- Sets and holds the tooth play between a robot carriage's drive pinion and its rack, by moving the gearbox before its own screws are tightened.
- Datum: on the carriage's deck, midway between two M12 threads at x = ±103; y points to the gearbox, z up.
- The gearbox has an upright face at y = 29.8, with M10 threads at x = 0, z = 36 and 108. It may be pushed at z = 72.
- The teeth drive the gearbox away from the block: 11 kN x tan 20° = 4.0 kN at the drive's peak.
- Room: 300 mm wide, 180 mm high, and 28 mm of machined deck behind the datum.
- The M12 screws are driven from above.
- Dust and oil mist; 200 a year.

The gearbox must be pushed and pulled along one line, then held. An M16 screw at z = 72 pushes it; two M10 screws, 36 mm above and below, pull it back and carry the 4.0 kN. Working against each other, they lock the setting.

The block is S355, milled from the solid: 240 x 150 x 40 mm. At 40 mm thick, the M16 has thread through the whole depth, and the front face still stands 9.8 mm off the gearbox, which leaves room to adjust.

The force tries to tip the block over its foot: 4.0 kN x 72 / 20 = 14.4 kN, or 7.2 kN for each M12. The feet are 16 mm thick. The body between them narrows to 168 mm, so that the screw heads have room. An upper pair of ears has 19 mm holes, through which screw and driver pass. The M10 heads are sunk 10 mm.

CAD program (build123d, mm):

```python
"""Thrust block. The origin is the brief's datum, but here y points up and z away from the gearbox."""

import math
from collections import namedtuple
from build123d import *

PITCH = {3: 0.5, 4: 0.7, 5: 0.8, 6: 1, 8: 1.25, 10: 1.5, 12: 1.75, 16: 2, 20: 2.5, 24: 3}
TAP_DRILL = {3: 2.5, 4: 3.3, 5: 4.2, 6: 5, 8: 6.8, 10: 8.5, 12: 10.2, 16: 14, 20: 17.5, 24: 21}
CLEAR = {3: 3.4, 4: 4.5, 5: 5.5, 6: 6.6, 8: 9, 10: 11, 12: 13.5, 16: 17.5, 20: 22, 24: 26}
STOCK = 3  # on cast faces that are machined
FINE_PITCH = 1.5
LEAD_IN = 0.8
WAYS = {"+X": (1, 0, 0), "-X": (-1, 0, 0), "+Y": (0, 1, 0), "-Y": (0, -1, 0), "+Z": (0, 0, 1), "-Z": (0, 0, -1)}
ADD = Mode.ADD
CUT = Mode.SUBTRACT
Seat = namedtuple("Seat", "at up d depth inner fit lead", defaults=(STOCK + 1, 0, False, (LEAD_IN, 45)))
Pad = namedtuple("Pad", "at up w h depth r", defaults=(STOCK + 1, 10))
Hole = namedtuple("Hole", "at up d depth kind", defaults=("drill",))
Back = namedtuple("Back", "at up d sweep disc wide", defaults=(180, 80, 5))
BackSpot = namedtuple("BackSpot", "at up d bore wide", defaults=(5,))


def way(up):
    return Vector(WAYS.get(up, up)).normalized()


def facing(at, up="+Z", x=None):
    """The place whose z points along up."""
    x = x or ((0, 1, 0) if up in ("+X", "-X") else (1, 0, 0) if up in WAYS else None)
    return Plane(origin=at, x_dir=x, z_dir=way(up)).location


def polar(r, angle, centre=(0, 0)):
    return centre[0] + r * math.cos(math.radians(angle)), centre[1] + r * math.sin(math.radians(angle))


def lead_length(lead):
    return lead[0] / math.tan(math.radians(lead[1]))


def counterbores(holes, d, depth):
    return [Hole(tuple(Vector(h.at) + way(h.up) * depth), h.up, d, depth, "flat") for h in holes]


def thread_pitch(hole):
    return FINE_PITCH if hole.kind == "fine" else PITCH[hole.d]


def drill_size(hole):
    return {"tap": TAP_DRILL.get(hole.d), "fine": hole.d - FINE_PITCH, "ream": hole.d - (0.2 if hole.d <= 13 else 0.5)}.get(hole.kind, hole.d)


def drilled_depth(hole):
    return hole.depth + (2.5 * thread_pitch(hole) if hole.kind in ("tap", "fine") else 0)


def outline(points, r=0):
    """A face through corners (x, y) or (x, y, radius)."""
    corners = []
    for before, here, after in zip(points[-1:] + points[:-1], points, points[1:] + points[:1]):
        p, radius = Vector(here[:2]), here[2] if len(here) > 2 else r
        a, b = (Vector(before[:2]) - p).normalized(), (Vector(after[:2]) - p).normalized()
        half = math.radians(a.get_angle(b)) / 2
        run = radius / math.tan(half)
        corners.append((p + a * run, p + (a + b).normalized() * (radius / math.sin(half) - radius), p + b * run) if radius else (p,))
    edges = []
    for here, after in zip(corners, corners[1:] + corners[:1]):
        if len(here) == 3:
            edges.append(Edge.make_three_point_arc(*here))
        if (after[0] - here[-1]).length > 1e-6:
            edges.append(Edge.make_line(here[-1], after[0]))
    face = Face(Wire(edges))
    return face if face.normal_at().Z > 0 else -face


def oblong(x0, x1, y0, y1, r=0):
    return outline([(x0, y0), (x1, y0), (x1, y1), (x0, y1)], r)


def mirrored(half):
    """Corners of the right half, and of its mirror image."""
    return half + [(-p[0], *p[1:]) for p in half[::-1] if p[0]]


def slab(face, axis, start, end, edge=0, draft=0, place=Location(), mode=ADD):
    """Extrudes a sketch along X (sketch: y, z), Y (x, z) or Z (x, y), and rounds both its rims by edge."""
    plane = {"X": Plane.YZ.offset(start), "Y": Plane.XZ.offset(-start), "Z": Plane.XY.offset(start)}[axis]
    along = way("+" + axis)
    with BuildPart(mode=Mode.PRIVATE) as feature:
        sketch = plane * face
        sketch = sketch if sketch.normal_at().dot(along) * (end - start) > 0 else -sketch
        extrude(sketch, abs(end - start), taper=draft)
        if edge:
            ends = feature.faces().sort_by(Axis((0, 0, 0), along))
            fillet(ends[0].edges() + ends[-1].edges(), edge)
    add(feature.part.solid().move(place), mode=mode, clean=False)


def sleeve(d, z0, z1, bore=0, c=0):
    """The profile of a disc or tube, with chamfers c."""
    r, b = d / 2, bore / 2
    if not c:
        return [(b, z0), (r, z0), (r, z1), (b, z1)]
    inside = [(b + c, z1), (b, z1 - c), (b, z0 + c), (b + c, z0)] if b else [(0, z1), (0, z0)]
    return [(r - c, z0), (r, z0 + c), (r, z1 - c), (r - c, z1)] + inside


def cutter(cut):
    if isinstance(cut, Pad):
        return Solid.extrude(oblong(-cut.w / 2, cut.w / 2, -cut.h / 2, cut.h / 2, cut.r), (0, 0, cut.depth))
    if isinstance(cut, Back):
        section = Rot(0, 0, -cut.sweep) * (Plane.XZ * outline(sleeve(cut.d + 2 * cut.disc, -cut.wide, 0, cut.d)))
        ends = [Pos(*polar((cut.d + cut.disc) / 2, s * cut.sweep), -cut.wide) * Solid.make_cylinder(cut.disc / 2 - 0.01, cut.wide) for s in SIDES]
        ring = Solid.revolve(section, 2 * cut.sweep, Axis.Z)
        return ring.fuse(*ends) if cut.sweep < 180 else ring
    if isinstance(cut, Seat):
        r, inner = cut.d / 2, cut.inner / 2
        mouth = [(r, cut.depth - lead_length(cut.lead)), (r + cut.lead[0], cut.depth)] if cut.fit else [(r, cut.depth)]
        profile = [(inner, 0), (r, 0), *mouth, (inner, cut.depth)]
    elif isinstance(cut, BackSpot):
        profile = sleeve(cut.d, -cut.wide, 0)
    else:
        r, depth = drill_size(cut) / 2, drilled_depth(cut)
        steps = dict.fromkeys([(r, -depth), (r, -cut.depth), (cut.d / 2, -cut.depth)])
        profile = [(0, -depth - (cut.kind != "flat") * 0.6 * r), *steps, (cut.d / 2, 0), (0, 0)]
    return Solid.revolve(Plane.XZ * outline(profile), 360, Axis.Z)


def machine(cuts):
    """Takes the seats, pads and holes off the part."""
    add([cutter(cut).locate(facing(cut.at, cut.up)) for cut in cuts], mode=CUT, clean=False)


SIDES = (1, -1)
DECK_Z = 368
THRUST_Y = -306
THRUST_HOLES = [Hole((s * 103, THRUST_Y, DECK_Z), "+Z", 12, 27, "tap") for s in SIDES]
THRUST_THICK, THRUST_EAR, THRUST_SCREW_Z = 40, 16, 72
THRUST_LINE = mirrored([(120, 0), (120, THRUST_EAR), (84, THRUST_EAR, 9.5), (84, 134, 9.5), (120, 134), (120, 150)])
THRUST_PULL_HOLES = [Hole((0, THRUST_SCREW_Z + 36 * s, THRUST_THICK / 2 - 10), "+Z", CLEAR[10], THRUST_THICK - 9) for s in SIDES]
THRUST_CUTS = [*counterbores(THRUST_PULL_HOLES, 20, 10), *THRUST_PULL_HOLES, Hole((0, THRUST_SCREW_Z, THRUST_THICK / 2), "+Z", 16, THRUST_THICK + 4, "tap"),
               *[Hole((h.at[0], 0, 0), "-Y", CLEAR[12], THRUST_EAR + 1) for h in THRUST_HOLES],
               *[Hole((h.at[0], 150, 0), "+Y", 19, 17) for h in THRUST_HOLES]]  # for screw and driver
face = outline(THRUST_LINE)
z0 = -THRUST_THICK / 2
z1 = THRUST_THICK / 2
cuts = THRUST_CUTS

with BuildPart() as part:
    slab(face, "Z", z0, z1)
    machine(cuts)

result = part.part
```
